- Job: carry a gear's reaction torque to the base of a steering robot, and strain enough for four bonded gauges (6.5 × 5.5 mm) to read it.
- Datum: the base's flat top face, z up.
- Base: 65 mm centring bore, with a fixed ring 2.3 mm below the datum; eight M3 threads on a 71.5 mm circle, first at 22.5°; a 2 mm index pin on that circle at 14°, standing 2.5 mm proud.
- Gear ring: 60 mm across, 6.5 mm thick, underside at z = 19.9; twelve M3 × 12 screws from above on a 54 mm circle, first at 0°.
- A 43 mm cup turns inside.
- Motor housing: seats at z = 32, 74 mm across, with a 60 mm spigot 2 mm long; four M3 screws reach 9 mm down on a 67.5 mm circle, first at 45°; index pin on it at 10°.
- Surrounding bore: 78 mm, and 76 mm above z = 11.5.
- The gauge cable leaves upward at 157.5°.
- Load: 20 N·m either way.
- 40 a year.

The gauges need a thin wall, while both ends must stay stiff. Between a 4 mm foot and the gear's flange I leave a neck of 47 mm bore and 1 mm wall, which clears the turning cup by 2 mm all round. Windows 8 mm high cut the neck into four webs, each 8 mm wide.

At 20 N·m each web carries 20 / (4 × 0.024) = 208 N, so the mean shear is 26 MPa. Bending at the roots comes to 208 × 4 / 10.7 = 78 MPa, and somewhat more in the windows' 3 mm corners. That is far inside the elastic range of 7075-T6.

The tube is turned from bar. Spigot, both sides of the gauged wall and the gear's seat come from one chucking, so the gear runs true to the base. Eight scallops of 7 mm down the upper rim let the foot's screws and their key through. The one at 157.5° also passes the cable.

CAD program (build123d, mm):

```python
"""Torque tube."""

import math
from build123d import *

DOWN = (Align.CENTER, Align.CENTER, Align.MAX)
PITCH = {2.5: 0.45, 3: 0.5, 4: 0.7, 5: 0.8, 6: 1, 8: 1.25, 10: 1}  # ISO coarse, except M10 x 1
CLEAR = {2.5: 2.9, 3: 3.4, 4: 4.5, 5: 5.5, 6: 6.6}  # clearance holes, ISO 273 medium
DRILL_POINT = 140
EDGE = 0.5  # lead-in chamfers and broken edges
FINE_EDGE = 0.3
PLATE_T, Z_PLATE = 6, 52
SCREW_R = 44.5
Z_BASE = 60
BASE_H = 16
BOSS_H = 7.5
INDEX_D = 2
INDEX_SEAT = 3.5
INDEX_HOLE = 2.4
INDEX_DEEP = 3
INDEX_AT = 10
BOSS_INDEX_AT = 14
XR_OD = 65
XR_W = 10
LAND_H = 10
SHIM_T = 0.2
RETAINER_T = 3
NECK_H = 4
SPLINE_OD = 60
SPLINE_PCD = 54
SPLINE_N = 12
CUP_L = 21.4
SENSOR_FOOT_D, SENSOR_FOOT_T, SENSOR_PCD, SENSOR_N, SENSOR_START = 77, 4, 71.5, 8, 22.5
SENSOR_BORE, SENSOR_WALL, SENSOR_NECK, SENSOR_RELIEF, SENSOR_RIM, SCALLOP_D = 47, 1, 9, 54, 12.1, 7
WEBS, WEB_W, WINDOW_W, WINDOW_H, WINDOW_R, WINDOW_FLOOR = (0, 90, 180, 270), 8, 16.5, 8, 3, 16
STACK_D, TIE_R, TIE_N, TIE_START = 74, 33.75, 4, 45
Z_OUTPUT = Z_PLATE + PLATE_T
Z_XR = Z_OUTPUT + LAND_H
Z_CUP = Z_XR + XR_W + NECK_H
Z_SPLINE = Z_CUP + CUP_L
Z_HOUSING = Z_BASE + BASE_H
Z_RETAINER = Z_XR + XR_W + SHIM_T
Z_SENSOR = Z_HOUSING + BOSS_H
TAP_DEEP = dict(sensor=7, retainer=6.5, tie=10, cup=7, clamp=6, flange=7.3, pocket=4.2, stud=11)  # full thread in the blind holes


def polar(r, angle):
    return r * math.cos(math.radians(angle)), r * math.sin(math.radians(angle))


def circle_of(r, count, start=0):
    return [polar(r, start + 360 * k / count) for k in range(count)]


def broken(corners):
    """An outline from corners (r, z) or (r, z, chamfer)."""
    points = []
    for before, here, after in zip(corners[-1:] + corners, corners, corners[1:] + corners[:1]):
        for other in (before, after) if len(here) > 2 else ():
            share = here[2] / math.dist(here[:2], other[:2])
            points.append((here[0] + (other[0] - here[0]) * share, here[1] + (other[1] - here[1]) * share))
        if len(here) == 2:
            points.append(here)
    return points


def half_section(corners):
    """The face that a turned piece is revolved from."""
    return Face(Wire.make_polygon([(r, 0, z) for r, z in broken(corners)]))


def sunk(d, depth):
    """A plain or flat-bottomed hole, down from the places in use."""
    Cylinder(d / 2, depth, align=DOWN, mode=Mode.SUBTRACT)


def point_of(d):
    return d / 2 / math.tan(math.radians(DRILL_POINT / 2))


def drilled(d, depth):
    """A blind hole that ends in the drill's point."""
    sunk(d, depth)
    with Locations((0, 0, -depth)):
        Cone(0, d / 2, point_of(d), align=DOWN, mode=Mode.SUBTRACT)


def tapped(d, depth):
    """A blind thread, with its core hole two pitches deeper."""
    drilled(d - PITCH[d], depth + 2 * PITCH[d])
    sunk(d, depth)


def index_seat():
    drilled(INDEX_D, INDEX_SEAT)


def index_hole():
    drilled(INDEX_HOLE, INDEX_DEEP)


def facing(x=0.0, y=0.0, z=0.0, way=(0, 0, 1)):
    """A place whose z axis points the given way."""
    return Plane((x, y, z), z_dir=way).location


def on(z, points, way=(0, 0, 1)):
    return [facing(x, y, z, way) for x, y in points]


BELOW = (0, 0, -1)
SENSOR_HOLES = circle_of(SENSOR_PCD / 2, SENSOR_N, SENSOR_START)
SPLINE_HOLES = circle_of(SPLINE_PCD / 2, SPLINE_N)
TIE_HOLES = circle_of(TIE_R, TIE_N, TIE_START)
FLANGE_INDEX, RIM_INDEX = ([polar(r, INDEX_AT)] for r in (SCREW_R, TIE_R))
BOSS_INDEX = [polar(SENSOR_PCD / 2, BOSS_INDEX_AT)]
SENSOR_SPIGOT = Z_SENSOR - Z_RETAINER - RETAINER_T - FINE_EDGE  # stops short of the retainer
SENSOR_SEAT = Z_SPLINE - Z_SENSOR
SENSOR_H = SENSOR_SEAT + SENSOR_RIM
SENSOR_NECK_D = SENSOR_BORE + 2 * SENSOR_WALL
SENSOR_SECTION = [(SENSOR_RELIEF / 2, -SENSOR_SPIGOT), (XR_OD / 2, -SENSOR_SPIGOT, FINE_EDGE), (XR_OD / 2, 0), (SENSOR_FOOT_D / 2, 0), (SENSOR_FOOT_D / 2, SENSOR_FOOT_T),
                  (SENSOR_NECK_D / 2, SENSOR_FOOT_T), (SENSOR_NECK_D / 2, SENSOR_FOOT_T + SENSOR_NECK), (STACK_D / 2, SENSOR_FOOT_T + SENSOR_NECK), (STACK_D / 2, SENSOR_H, EDGE),
                  (SPLINE_OD / 2, SENSOR_H, EDGE), (SPLINE_OD / 2, SENSOR_SEAT), (SENSOR_BORE / 2, SENSOR_SEAT, FINE_EDGE), (SENSOR_BORE / 2, 0, FINE_EDGE), (SENSOR_RELIEF / 2, 0)]


def web_windows(angle):
    """The openings on both sides of a web, cut square to its face."""
    with BuildSketch(Plane.YZ.offset(WINDOW_FLOOR)) as windows:
        with Locations((0, SENSOR_FOOT_T + SENSOR_NECK / 2)), GridLocations(WEB_W + WINDOW_W, 0, 2, 1):
            RectangleRounded(WINDOW_W, WINDOW_H, WINDOW_R)
    return windows.sketch.rotate(Axis.Z, angle)


with BuildPart() as tube:
    revolve(half_section(SENSOR_SECTION), Axis.Z)
    for angle in WEBS:
        extrude(web_windows(angle), SENSOR_NECK_D / 2, mode=Mode.SUBTRACT)
    with Locations(on(SENSOR_H, SENSOR_HOLES)):  # scallops let the foot's screws, their key and the gauge cable pass
        sunk(SCALLOP_D, SENSOR_H - SENSOR_FOOT_T)
        sunk(CLEAR[3], SENSOR_H)
    with Locations(on(SENSOR_SEAT, SPLINE_HOLES)):
        sunk(3, SENSOR_SEAT - SENSOR_FOOT_T - SENSOR_NECK)
    with Locations(on(SENSOR_H, TIE_HOLES)):
        tapped(3, TAP_DEEP["tie"])
    with Locations(on(SENSOR_H, RIM_INDEX)):
        index_seat()
    with Locations(on(0, BOSS_INDEX, BELOW)):
        index_hole()

result = tube.part
```
